Design the front of a 1U (44.45 mm high) cable duct for a 19-inch rack: it hides the cords and the fingertips, which end 219.8 mm either side of the middle. Stay within 450 mm of width. Moulded parts can't be longer than 350 mm here.

Four plastic clips carry it and let it hinge on either long edge. From the middle of its back, two clips sit on the upper edge at 133.35 mm left and right, and two on the lower at 88.9. Each is 22.5 mm wide and wraps the edge with a 2.4 mm wall, whose outside lies 25.5 mm from the middle and should be flush with the edge. The clip's sprung slot is 1.5 mm at its narrowest. A barb in it, 8 mm wide and 0.6 high, enters from the front; its catch is 8.75 mm from the middle, and it runs 3 mm further inward.

People open it by pulling the middle of an edge with up to 30 N. Dry rooms, bare hands, 20,000 a year.

At 441 mm it covers the fingertips and is too long to mould, so it is a flat DC01 steel plate, pierced and blanked in one die and powder coated.

The pull sets the gauge. Between the upper clips, 30 N x 266.7 / 4 = 2,000 N·mm; over 51 x 1.5² / 6 = 19.1 mm³ that is 105 MPa. A 1.2 mm sheet would see 163, and this steel may yield from about 140. With powder, 1.5 mm becomes 1.66, which the clip's slot pinches.

The plate is 51 mm high, so its edges meet the clips' outsides. That is 3.3 mm beyond 1U above and below, well in front of the neighbours' panels. But the covers of two such ducts in adjacent units would overlap by 6.6 mm, so leave a unit between them. Notches 23.3 mm wide and 2.88 deep sink the clips' walls flush, with a little room for the clip's inside corner. Each barb gets a 9 x 4 mm window with 0.42 mm before the catch, for coating and scatter. The outer corners are rounded to 4.5 mm for the hands. The die leaves the edges sharp, and bare fingers pull there, so before coating the whole outline is deburred and rounded to 0.3 mm, front and back. The windows are only deburred: a round there would take half the hold of the 0.6 mm barbs.

The model, in FreeCAD:

```python
"""Cover. Flat steel plate; a notch and a window hold each clip. Origin: the middle of its back."""

import FreeCAD as App
import Part
from FreeCAD import Vector

PANEL_T, COVER_T = 2, 1.5  # sheet gauges
PLAY, COAT = 0.2, 0.08  # the usual room beside a moulded face, and the powder coat's thickness
PITCH = 44.45  # of the fingers
PUNCH_R = 0.75
EDGE_R = 0.3  # rounds the outline, front and back, for bare fingers
CHANNEL_H = 35.5
ROW_Z = (CHANNEL_H - PANEL_T) / 2  # from the cover's middle to the hinge axis in each row of fingertips
BARB_W = 8
BARB_L = 3
SLACK, SIDE_PLAY = 0.5, 0.5  # from seat to catch, and beside a barb: room for coat, scatter and growth in heat
WINDOW_W, WINDOW_L = BARB_W + 2 * SIDE_PLAY, BARB_L + 1
COVER_L, COVER_H, COVER_R = 441, 51, 4.5  # taller than 1U: cover and clips overhang the neighbours, well in front of the rails
UPPER_CLIPS, LOWER_CLIPS = 6 * PITCH, 4 * PITCH  # centre to centre
CLIP_W = 22.5
CLIP_R = 0.8
CLIP_CATCH_Z = -8
HOOK_T = 2.4
NOTCH_W, NOTCH_D = CLIP_W + 4 * PLAY, HOOK_T + CLIP_R / 2 + COAT
CLIP_PLACES = [(side * span / 2, row) for span, row in ((UPPER_CLIPS, 1), (LOWER_CLIPS, -1)) for side in (-1, 1)]
COVER_WINDOW_Z = ROW_Z + CLIP_CATCH_Z + (SLACK - COAT) - WINDOW_L / 2


def punch(x, z, width, height):
    return Part.makeBox(width, 3 * COVER_T, height, Vector(x - width / 2, -2 * COVER_T, z - height / 2))


def edges_through(shape):
    return [e for e in shape.Edges if e.BoundBox.YLength > COVER_T / 2]


cover = Part.makeBox(COVER_L, COVER_T, COVER_H, Vector(-COVER_L / 2, -COVER_T, -COVER_H / 2))
cover = cover.makeFillet(COVER_R, edges_through(cover))

notches = [punch(x, row * COVER_H / 2, NOTCH_W, 2 * NOTCH_D) for x, row in CLIP_PLACES]
windows = [punch(x, row * COVER_WINDOW_Z, WINDOW_W, WINDOW_L) for x, row in CLIP_PLACES]
cover = cover.cut(notches + windows)

# corners of the notches and windows
corners = [e for e in edges_through(cover) if abs(e.CenterOfMass.x) < UPPER_CLIPS / 2 + NOTCH_W]
cover = cover.makeFillet(PUNCH_R, corners)

# the outline's edges, front and back; the windows stay square, to hold the barbs
flats = [f for f in cover.Faces if f.BoundBox.YLength < COVER_T / 2]
cover = cover.makeFillet(EDGE_R, [e for f in flats for e in f.OuterWire.Edges])

result = cover
Part.show(result)
```
